Design the gasket between a flow controller and its base block. Both have a counterbore 7.8 mm across and 1.0 deep round a 4.6 bore, and their faces meet metal to metal, so the gasket has 2.0 mm of height. The seats are hard-worked 316L and must outlive many gaskets. Two M5 bolts per port give about 12 kN.

Before mounting, a flat spring ring holds the gasket in a carrier. The ring is 0.2 thick with a 7.1 inside, and lies just above the plane where the faces meet. The gasket then touches the upper counterbore's floor.

Gas: nitrous oxide, up to 10 bar, or vacuum, and no rubber. A new one is used at each mounting; the first fit alone takes 6,000 a year.

A flat washer of this size, pressed as hard as a bead, would take 30 mm² x 650 MPa = 20 kN, more than two M5 bolts have. So each face carries a narrow bead. Its crest is 0.2 wide on a 5.8 mm circle, with 45° flanks.

Overall height is 2.2 in a space of 2.0, so each bead is crushed by 0.1 and its crest widens to 0.4. At about 650 MPa that takes π x 5.8 x 0.4 x 650 = 4.7 kN, under half of what the bolts give.

The material is 316L like the seats, but annealed in vacuum after turning, so that the gasket yields and the seats don't. Electropolishing smooths the beads.

The outside is 7.6, free in the counterbore, and the bore is 4.4. A groove 0.5 wide, down to 7.0, takes the spring ring. It is centred on the plane where the faces meet, 0.1 off the gasket's middle. All of it can be turned from the ends and the outside.

The part in build123d (millimetres):

```python
"""Port gasket. Free in both counterbores; each bead is crushed by 0.1 as the faces meet. Origin in the plane where they meet, z up."""

from build123d import *

W_SEAL_DEPTH = 1
RECESS_D = 10.4
GASKET_D, GASKET_BORE, GASKET_OUT, BEAD_D, BEAD_W, BEAD_H = 7.6, 4.4, 1.2, 5.8, 0.2, 0.2
CLIP_GROOVE_D = 7
CLIP_GROOVE_W = 0.5


def revolved(*section):
    """A solid of revolution about z, from (radius, z) points."""
    with BuildPart() as solid:
        with BuildSketch(Plane.XZ):
            Polygon(*section, align=None)
        revolve(axis=Axis.Z)
    return solid.part


def ring(outside, inside, height):
    with BuildPart() as solid:
        with BuildSketch():
            Circle(outside / 2)
            Circle(inside / 2, mode=Mode.SUBTRACT)
        extrude(amount=height)
    return solid.part


crest = (BEAD_D - BEAD_W) / 2
face = [(GASKET_BORE / 2, crest - GASKET_BORE / 2), (crest, 0), (crest + BEAD_W, 0), (crest + BEAD_W + BEAD_H, BEAD_H), (GASKET_D / 2, BEAD_H)]
with BuildPart() as gasket:
    add(revolved(*[(r, z - GASKET_OUT) for r, z in face], *[(r, W_SEAL_DEPTH - z) for r, z in face[::-1]]))
    with Locations((0, 0, -CLIP_GROOVE_W / 2)):
        add(ring(RECESS_D, CLIP_GROOVE_D, CLIP_GROOVE_W), mode=Mode.SUBTRACT)

result = gasket.part
```
